- Drives a sliding labware deck through a stainless steel rack, over 484 mm of travel.
- Datum: motor shaft axis, at the motor's face. The shaft is 5 mm in diameter with a 0.5 mm deep flat from 2.3 to 14 mm up. A 22 mm pilot stands 2 mm high around it.
- Rack: module 1, 20° pressure angle, pitch line 9 mm from the axis, tooth tips 8 mm from it. It spans 5.5 to 15 mm up, and its gaps are cut 0.05 mm wider than nominal.
- The deck's underside is 15 mm up, and a guide rail passes 12 mm from the axis.
- The pinion is fitted to the motor first, then goes up through a 22.5 mm hole in the base.
- Torque is at most 0.28 N m, or 0.28 / 0.009 = 31 N at the teeth, in both directions.
- Indoors, 10 to 30 °C, near surfaces wiped with ethanol.
- 300 a year.

A pitch line 9 mm from the shaft at module 1 gives 18 teeth, just above the 17 at which a 20° hob starts to undercut. The outside diameter is 20 mm, so the pinion passes the 22.5 mm hole while already on its motor.

I choose brass C360, turned and then hobbed. It cuts freely and does not gall on a stainless rack as stainless would. The teeth are 7 mm wide and see about 31 / (7 x 1 x 0.31) = 14 N/mm², which is low for brass. They are cut 0.05 mm thinner than nominal, which with the rack's allowance gives 0.1 mm of play.

The hub is 14 mm in diameter and 5.2 mm long. It is smaller than the 15.5 mm root circle, so the hob runs out over it, and it clears the rack's tooth tips by 1 mm. An M3 set screw through it bears on the shaft's flat. The whole length of 12.2 mm fits between pilot and deck with 0.3 mm below and 0.5 mm above.

CAD program (build123d, mm):

```python
"""Pinion. The origin is on the shaft axis at the hub's lower end, 2.3 mm above the motor's face; +Z points up to the deck."""

import math
from build123d import *

SIDES = (-1, 1)
MODULE = 1
TEETH = 18
BACKLASH = 0.05
PINION_R = MODULE * TEETH / 2
HUB_D = 14
HUB_H = 5.2
FACE_W = 7
MOTOR_SHAFT = 5


def facing(way, x, y, z):
    return Plane((x, y, z), z_dir=way).location


ON_Z0 = (Align.CENTER, Align.CENTER, Align.MIN)
CUT = Mode.SUBTRACT


def rounds(d, z0, z1, at=((0, 0),), mode=Mode.ADD):
    with Locations(*at), Locations((0, 0, z0)):
        Cylinder(d / 2, z1 - z0, align=ON_Z0, mode=mode)


def bores(d, z0, z1, at=((0, 0),)):
    rounds(d, z0, z1, at, CUT)


base, root = PINION_R * math.cos(math.radians(20)), PINION_R - 1.25 * MODULE

def flank(r, side):
    roll = [math.sqrt((v / base) ** 2 - 1) - math.acos(base / v) for v in (PINION_R, max(r, base))]
    angle = side * ((math.pi * MODULE / 2 - BACKLASH) / (2 * PINION_R) + roll[0] - roll[1])
    return r * math.cos(angle), r * math.sin(angle)

with BuildSketch() as tooth:
    with BuildLine():
        low, high = [Spline(*[flank(base + (PINION_R + MODULE - base) * k / 4, s) for k in range(5)]) for s in SIDES]
        Line(low @ 1, high @ 1)
        Polyline(low @ 0, flank(root - 0.5, -1), flank(root - 0.5, 1), high @ 0)
    make_face()
with BuildPart() as pinion:
    rounds(HUB_D, 0, HUB_H)
    with BuildSketch(Plane.XY.offset(HUB_H)):
        Circle(root)
        with PolarLocations(0, TEETH):
            add(tooth.sketch)
    extrude(amount=FACE_W)
    bores(MOTOR_SHAFT, 0, HUB_H + FACE_W)
    bores(3, 0, HUB_D, [facing((1, 0, 0), 0, 0, HUB_H / 2)])

result = pinion.part
```
